A camera pod looks out through a round window at the tip of its nose. This part carries the window. Datum: the front face of the nose collar behind it, forward positive.

- Collar: 283 mm across, with a spigot 277.8 mm in diameter that stands 8 mm forward.
- Window: glass 178 mm across and 4 mm thick, between two gaskets of 1 mm, with soft tape round its edge. Its front face is at 27 mm.
- Clear view: 168 mm.
- Retainer: a flat ring 201.6 mm across, 3.5 mm thick, that presses on the front gasket. It has four M3 screws on a 190 mm circle, at 52, 128, 232 and 308 degrees.
- Air load: 200 N backward on the front face.
- Rain must not get in. Mass counts, since the part sits 400 mm ahead of the axis about which the pod is balanced.
- Yearly need: 30.

Everything here is round about one axis, so the ring is turned from 6061 tube and black anodised.

The glass pocket is 6 mm deep, for 4 mm of glass and two gaskets, and 181.2 mm across, which leaves 1.6 mm all round for the tape. The retainer lands in a recess 202 mm wide and sits 4.5 mm behind the nose face. Under its screws the body is 9 mm thick. The holes go 7 mm deep and stay blind, so no water follows the threads.

At the back, a 2.5 mm skirt slips over the collar's spigot with 0.1 mm for adhesive, which also seals the joint. A bevel leads from the nose face to the full diameter. Behind it the mill cuts a groove 20 mm wide and 6.5 deep. That takes out 0.25 kg and leaves a skin of about 2.5 mm at its thinnest.

CAD program (OpenSCAD, mm):

```openscad
// Front ring. Z runs backward from the axis about which the pod is balanced; the collar's front face, the brief's datum, is at z = -381.

$fn = 96;
eps = 0.01;

PITCH = 0.5;  // M3
NOSE_R = 141.5;
COLLAR_X = -381;
BEVEL_X = -401;
NOSE_X = -417;
NOSE_FACE_R = 106;
RECESS_R = 101;
WINDOW_R = 84;
GLASS_R = 89;
GLASS = 4;
GLASS_ROOM = 1.6;
GLASS_X = -408;
RETAINER_X = -409;
RETAINER_BOLTS = 95;
RETAINER_ANGLES = [52, 128, 232, 308];
GASKET = 1;
NOSE_WALL = 2.5;
NOSE_HOLLOW = [104, 124, -406.5];  // inner radius, outer radius, bottom

function toward(a, b, distance) = a + (b - a) * distance / norm(b - a);

// The outline through points [r, z] or [r, z, chamfer].
function corners(points) =
    let (n = len(points))
    [for (k = [0 : n - 1])
        let (p = [points[k][0], points[k][1]])
        each len(points[k]) == 2 ? [p] :
            [for (j = [(k + n - 1) % n, (k + 1) % n])
                toward(p, [points[j][0], points[j][1]], points[k][2])]];

// A blind thread that goes down from its place, with its tap drill three pitches deeper.
module tapped(d, depth, pitch) {
    translate([0, 0, -depth])
        cylinder(d = d, h = depth + eps);
    translate([0, 0, -depth - 3 * pitch])
        cylinder(d = d - pitch, h = 3 * pitch + eps);
}

module front_ring_profile() {
    seat = GLASS_X + GLASS + GASKET;
    back = RETAINER_X + 9;
    polygon(corners([
        [WINDOW_R, seat],
        [GLASS_R + GLASS_ROOM, seat],
        [GLASS_R + GLASS_ROOM, RETAINER_X],
        [RECESS_R, RETAINER_X],
        [RECESS_R, NOSE_X, 1],
        [NOSE_FACE_R, NOSE_X],
        [NOSE_R - 1, BEVEL_X - 1],
        [NOSE_R, BEVEL_X + 1],
        [NOSE_R, COLLAR_X, 0.8],
        [NOSE_R - NOSE_WALL, COLLAR_X, 0.5],
        [NOSE_R - NOSE_WALL, back, 1],
        [WINDOW_R, back]
    ]));
}

difference() {
    rotate_extrude($fn = 360)
        difference() {
            front_ring_profile();
            translate([NOSE_HOLLOW[0], NOSE_HOLLOW[2]])
                square([NOSE_HOLLOW[1] - NOSE_HOLLOW[0], COLLAR_X - NOSE_HOLLOW[2]]);
        }
    for (a = RETAINER_ANGLES)
        rotate([0, 0, a])
            translate([RETAINER_BOLTS, 0, RETAINER_X])
                rotate([180, 0, 0])
                    tapped(3, 5.5, PITCH);
}
```
